- Trims the place where two infrared diodes look out of a mixer's top, and covers the surface round their holes.
- Datum: midpoint between the diodes, on the cover's surface, which slopes at 15°.
- The diodes stand upright, 5 mm across, 11 mm apart measured level, one up the slope from the other. Each stands in an upright hole of 5.4 mm, sealed with silicone, with its tip 2.3 mm above the recess's floor.
- A recess in the cover, 0.7 mm deep at the datum, 26.6 mm along the slope and 16.6 mm across it, with 3.3 mm corners. It is centred 2 mm to one side of the diodes' line.
- Must not shade the diodes.
- No load except wiping with water and 70 % ethanol.
- One a mixer, 3,000 a year.

The diodes are upright but the label lies on a 15° slope, so its holes cannot copy the diodes' spacing. Along the slope, 11 mm becomes 11 / cos 15° = 11.4 mm.

An upright 5.4 mm hole also appears longer there, 5.6 mm. The label's holes are 5.6 mm, so they just clear the cover's holes when the label is centred. The diodes pass through them and end 2 mm above the film, which leaves them unshaded. On a diode's downhill side, where it has its full width, the hole leaves 2.8 - 2.5 / cos 15° = 0.2 mm. That is less than the label's play in the recess, so the diodes limit how far the label can shift uphill. Across the slope, and uphill where the film meets the diode's dome, the hole leaves at least 0.3 mm, so there the recess places the label.

The outline is 26 x 16 mm with 3 mm corners, which leaves 0.3 mm a side in the recess. Rounded corners are less likely to lift when wiped. The narrowest strip, between a hole and the near long edge, is 8 - 2 - 2.8 = 3.2 mm, wide enough to cut and peel without tearing.

Adhesive polyester film, 0.254 mm thick, withstands the cleaning. A steel-rule die cuts outline and holes in one stroke.

The model, in CadQuery:

```python
"""Sensor label; z = 0 is its underside, on the recess's floor, 0.7 mm below the datum."""

from math import atan2, cos, degrees, radians, sin
import cadquery as cq

ROOF_R = 38
ROOF_Z = 122
EAVE_R = 61.5
EAVE_Z = 112.5
FILM = 0.254
SENSOR_AT = -45
LABEL_SIZE = (26, 16)
LABEL_R = 3
LABEL_SHIFT = 2
LABEL_HOLE_D = 5.6
LENS_PITCH = 11


def polar(r, angle):
    return r * cos(radians(angle)), r * sin(radians(angle))


def roof_run(angle):
    """From the roof's circle out to the eaves, which are a rounded square about the motor's axis."""
    return EAVE_R / sum(v ** 4 for v in polar(1, angle)) ** 0.25 - ROOF_R


ROOF_FALL = degrees(atan2(ROOF_Z - EAVE_Z, roof_run(SENSOR_AT)))
LABEL_HOLES = [(x / cos(radians(ROOF_FALL)), 0) for x in (-LENS_PITCH / 2, LENS_PITCH / 2)]

label = (
    cq.Workplane("XY")
    .center(0, LABEL_SHIFT)
    .rect(*LABEL_SIZE)
    .extrude(FILM)
    .edges("|Z")
    .fillet(LABEL_R)
    .faces(">Z")
    .workplane(origin=(0, 0, 0))
    .pushPoints(LABEL_HOLES)
    .hole(LABEL_HOLE_D)
)

result = label
```
